We need a cap that clamps the outer rings of a ball screw's bearing pair into their housing. Distances are from the housing's rear face.

The rings are 22 in diameter and stand 2.5 out of it, give or take their width tolerance. They may be pressed only outside a 19.6 mm circle; inside it the shields lie 0.3 deeper. Two M3 threads, 7 deep, lie 14.5 to either side of the axis. A lock nut of 17.6 diameter turns with the screw, from 2.5 to 7. At 7 a coupling of 30 diameter begins, and it turns too.

The screw pushes with up to 680 N either way, and the rings must not shift. Fitters have no time for shims. 1,600 a year, in dry rooms.

The coupling sweeps right over the screws, so the cap has to end before 7 mm and its heads must not stand out. I make it 6 thick with countersunk M3 screws. Fitted, it ends at 6.5 and leaves 0.5 to the coupling.

A recess of 22.1 diameter and 2.0 depth fits over the proud ring. The ring stands out 2.5, so the cap stays 0.5 off the housing and still clamps when the bearings are a little narrow. That replaces a shim. The price is that the ears are unsupported, so the screws get only 0.6 N m. That gives about 0.6 / (0.2 × 0.003) = 1 kN each, 2 kN together against 680 N.

The 19 mm bore leaves 0.7 round the lock nut. The outline is a rhombus, rounded to 26 mm about the bearing and to 4.5 mm radius about each screw. It is milled from 6061-T6 flat bar, with lip and recess cut in one set-up so that the lip bears evenly.

The part in build123d (millimetres):

```python
"""Bearing cap. Its recess fits over the rear bearing, and its lip clamps both outer rings against the block's.

The block is the bearings' housing. z = 0 is the cap's face toward it, 0.5 behind the housing's rear face; +z points to the coupling.
"""

import math
from build123d import *

EDGE = 0.5  # a lead-in's size unless another is given, as it is for the recess
CLEAR = {3: 3.4, 4: 4.5, 5: 5.5}
SINK = {3: 6.9, 4: 9.2}
BLOCK_T = 10
BOSS_H = 1
LIP_D, LIP_T = 19, 1.5  # the bore of the block's lip and of the cap's, and the thickness of the block's; the cap's is 4 thick
FIXED_D = 22
FIXED_W = 6
FIXED_FROM = LIP_T - BOSS_H  # from the block's front face, BLOCK_T ahead of its rear face
FIXED_TO = FIXED_FROM + 2 * FIXED_W
SHIELD_SINK = 0.3
CAP_D, CAP_T, CAP_EAR_R, CAP_PLAY = 26, 6, 4.5, 0.1
CAP_GAP = 0.5  # from the block, so that it clamps the outer rings whatever their width
CAP_RECESS = FIXED_TO - BLOCK_T - CAP_GAP
CAP_HOLES = [(side * 14.5, 0) for side in (-1, 1)]
HIGH = (Align.CENTER, Align.CENTER, Align.MAX)
BACKWARD = Rot(0, 180, 0)


def lead_in(diameter, size=EDGE):
    """Chamfers the mouth of a bore at the current locations."""
    Cone(diameter / 2 - size, diameter / 2 + size, 2 * size, align=HIGH, mode=Mode.SUBTRACT)


def cap_corners():
    """A rhombus (x, y, radius), rounded about the bearing and about both screws."""
    flank = math.asin((CAP_D / 2 - CAP_EAR_R) / CAP_HOLES[1][0])
    across, high = CAP_D / 2 / math.sin(flank), CAP_D / 2 / math.cos(flank)
    return [(across, 0, CAP_EAR_R), (0, high, CAP_D / 2), (-across, 0, CAP_EAR_R), (0, -high, CAP_D / 2)]


with BuildPart() as cap:
    with BuildSketch() as outline:
        Polygon(*[(x, y) for x, y, _ in cap_corners()], align=None)
        for x, y, radius in cap_corners():
            fillet(outline.vertices().sort_by_distance((x, y, 0))[0], radius)
    extrude(amount=CAP_T)
    with Locations(BACKWARD):
        CounterBoreHole(LIP_D / 2, (FIXED_D + CAP_PLAY) / 2, CAP_RECESS)
        lead_in(FIXED_D + CAP_PLAY, SHIELD_SINK)
    with Locations(*[(x, y, CAP_T) for x, y in CAP_HOLES]):
        CounterSinkHole(CLEAR[3] / 2, SINK[3] / 2, counter_sink_angle=90)

result = cap.part
```
